- Holds a downward-looking crop camera and its lamp side by side under a field robot's roof.
- Above it: an aluminium profile 40 mm wide, with an 8 mm slot along its middle that takes M6 slot nuts anywhere.
- Camera: 80 × 80 mm, 60 mm deep, 0.45 kg. Lamp: 100 × 80 mm, 35 mm deep, 0.35 kg. Each has two ears with M4 clearance holes, 96 mm apart across the profile; the ears end 110 mm apart.
- The pair must slide along the profile as one, and come off from below.
- Vibration, damp and dust.
- 40 a year.

Both units weigh 0.8 kg together, so stiffness and screw access matter more than strength. A flat plate, laser-cut from 5 mm 5052 and left bare, does the job without a fold. Five millimetres also gives seven turns of M4 thread, so the units screw straight into it and need no nuts above.

The camera sits 55 mm to one side of the middle and the lamp 55 mm to the other, which leaves 20 mm between their cases. The M4 holes are 48 mm either side of the centre line. At 120 mm the plate is just wider than the ears.

Two 6.6 mm holes at ±134 mm take the M6 screws to the slot. They lie 29 mm beyond the lamp's case and 39 mm beyond the camera's, where a key reaches them with both units in place. That makes the plate 300 mm long, with 10 mm corners.

CAD program (FreeCAD, mm):

```python
"""Camera plate, drawn upside down: the profile lies against z = 0, and the units hang from the face at z = 5."""

import FreeCAD as App
import Part
from FreeCAD import Vector


def both(*points):
    """Each point and its mirror image in x."""
    return [(side * x, y) for x, y in points for side in ((1, -1) if x else (1,))]


CLEAR = {3: 3.4, 4: 4.5, 5: 5.5, 6: 6.6, 8: 9, 10: 11, 12: 13.5}  # clearance holes
CAMERA_PLATE_SIZE = (300, 120, 5)
PLATE_SCREWS = both((134, 0))
CROP_CAMERA = Vector(-55, 0, 0)
CROP_LAMP = Vector(55, 0, 0)
CAMERA_EARS = [(0, 48), (0, -48)]


def pierce(shape, places, diameter, depth=10):
    """Round holes, each from its place down its -z."""
    holes = [Part.makeCylinder(diameter / 2, depth, place - Vector(0, 0, depth)) for place in places]
    return shape.cut(holes)


def make_camera_plate():
    length, width, thickness = CAMERA_PLATE_SIZE
    plate = Part.makeBox(length, width, thickness, Vector(-length / 2, -width / 2, 0))
    corners = [
        e for e in plate.Edges
        if abs(e.Vertexes[0].Z - e.Vertexes[-1].Z) > thickness / 2
    ]
    plate = plate.makeFillet(10, corners)
    plate = pierce(plate, [Vector(x, y, thickness) for x, y in PLATE_SCREWS], CLEAR[6])
    ears = [crop + Vector(x, y, thickness) for crop in (CROP_CAMERA, CROP_LAMP) for x, y in CAMERA_EARS]
    return pierce(plate, ears, 4)


result = make_camera_plate()
Part.show(result)
```
